Carries a robot mower's wheel drive outside its sealed tub. Datum: the axle's line at the tub's side; z outward, x fore and aft, y up.

- Tub: the wall leans inward by 1° toward the bottom. It has a 43 mm port and four 4.5 mm holes at (±32, ±17). A 2 mm foam gasket with 7.4 mm screw holes lies between, to be squeezed to 1.3.
- Gearmotor, put in from the tub's side: 42 mm across, face at z 37.4, spigot 25 x 1.6, four M4 threads on a 35 mm circle at 45°, shaft 12 mm.
- Shaft seal 12 x 20 x 4, outside the gearmotor.
- Screws: eight M4 with pan heads on the wet side, four through the tub's wall and four into the gearmotor; a bonded seal 4.1 x 7.2 x 1 under each head keeps water out of its hole.
- The wheel begins at z 46.6.
- Loads: 150 N upward at z 67 from kerbs; 4.5 N m of drive torque.
- Axle level; wet grass outside, dry inside.
- 60,000 a year.

The wheel hangs 67 mm out from the wall, so the kerb load makes 150 x 0.067 = 10 N m. A closed box is the stiff answer: 53 x 52 mm with 3.5 mm walls, moulded in PA6-GF30. Over the 34 mm between the upper and lower screws, that moment pulls each lower one with about 150 N.

The flange is tilted by 1° against the box, so it lies flat on the leaning wall while the axle stays level. Its edges have 3° of draft, of which the tilt leaves at least 2° for a straight draw. Collars round the four screw holes stop the squeeze at 1.3 mm.

The end wall is 3.2 mm thick, with a 25.1 mm recess that centres the gearbox. The drive torque loads each of its four screws with 4,500 / (4 x 17.5) = 64 N. Outside, a boss holds the shaft seal in a 19.9 mm press seat and ends at z 45.1, 1.5 mm short of the wheel.

The model, in build123d:

```python
"""Motor housing."""

import math
from build123d import *

DRAFT = 1
PIN_DRAFT = 0.6
M4_CLEAR = 4.5
RIDE = 4
WHEEL_R = 105
AXLE_Z = WHEEL_R - RIDE
BODY_X = 109
RIM_Z = 138
TUB_WALL = 3.5
GASKET_GAP = 1.3
POD, POD_FLANGE, POD_X, POD_SCREWS = (53, 52), (78, 54), 149, (32, 17)
GEAR_PCD = 35
GEAR_SPIGOT = 25
AXLE_D = 12
LIP_SEAL = (12, 20, 4)
CUT = Mode.SUBTRACT


def lean(depth, draft=DRAFT):
    return abs(depth) * math.tan(math.radians(draft))


def polar(radius, angle):
    return radius * math.cos(math.radians(angle)), radius * math.sin(math.radians(angle))


def oblong(width, length, radius, x=0, y=0):
    return [(x + i * width / 2, y + k * length / 2, radius) for i, k in ((1, -1), (1, 1), (-1, 1), (-1, -1))]


def outline(corners, z=0, inset=0):
    """A closed line through corners (x, y, radius), counterclockwise, moved inward by inset."""
    points, arcs = [Vector(x, y, z) for x, y, _ in corners], []
    for k, point in enumerate(points):
        come, go = (point - points[k - 1]).normalized(), (points[(k + 1) % len(points)] - point).normalized()
        turn = math.atan2(come.cross(go).Z, come.dot(go))
        left = Vector(0, 0, 1).cross(come + go).normalized()
        point, radius = point + left * (inset / math.cos(turn / 2)), math.copysign(corners[k][2], turn) - inset
        radius = math.copysign(max(radius * math.copysign(1, turn), 0.3), turn)
        reach = radius * math.tan(turn / 2)
        arcs.append((point - come * reach, point + left * (radius / math.cos(turn / 2) - radius), point + go * reach))
    return Wire([edge for k, arc in enumerate(arcs) for edge in (Edge.make_line(arcs[k - 1][2], arc[0]), Edge.make_three_point_arc(*arc))])


def block(corners, z0, z1, inset=0, draft=DRAFT):
    """A body on that plan, which narrows from z0 toward z1 by its draft."""
    return Solid.make_loft([outline(corners, z0, inset), outline(corners, z1, inset + lean(z1 - z0, draft))], ruled=True)


def pin(x, y, z0, z1, d, draft=PIN_DRAFT):
    """A boss or hole that is d across at z0, and narrows toward z1 by its draft."""
    base = Plane((x, y, z0), z_dir=(0, 0, z1 - z0))
    return Solid.make_cone(d / 2, d / 2 - lean(z1 - z0, draft), abs(z1 - z0), base) if draft else Solid.make_cylinder(d / 2, abs(z1 - z0), base)


def tub_side(z):
    """Half width of the tub at that height."""
    return BODY_X - lean(RIM_Z - z)


POD_TILT, POD_SEAT = Rot(DRAFT, 0, 0), GASKET_GAP + 3.4  # the flange lies on the tub's drafted wall

length = POD_X - tub_side(AXLE_Z)
screws = [(i * POD_SCREWS[0], k * POD_SCREWS[1]) for i in (-1, 1) for k in (-1, 1)]
with BuildPart() as housing:
    add([block(oblong(*POD, 12), 2.5, length), pin(0, 0, length - 1, length + LIP_SEAL[2] + 0.5, LIP_SEAL[1] + 5)])
    add([POD_TILT * block(oblong(*POD_FLANGE, 6), GASKET_GAP, POD_SEAT, 0, 3), *(POD_TILT * pin(x, y, GASKET_GAP + 0.1, 0, 7.2, 4) for x, y in screws)])  # the collars set the gasket's squeeze
    add([block(oblong(*POD, 12), -1, length - 3.2, TUB_WALL), pin(0, 0, length - 4, length - 1.4, GEAR_SPIGOT + 0.1, 0), pin(0, 0, length - 4, length + 1, AXLE_D + 2, 0),
         pin(0, 0, length + 0.5, length + 6, LIP_SEAL[1] - 0.1, 0)], mode=CUT)
    add([*(pin(x, y, -1, POD_SEAT + 1, M4_CLEAR + 0.1, 0) for x, y in screws), *(pin(*polar(GEAR_PCD / 2, 45 + 90 * k), length - 4, length + 1, M4_CLEAR, 0) for k in range(4))], mode=CUT)

result = housing.part
```
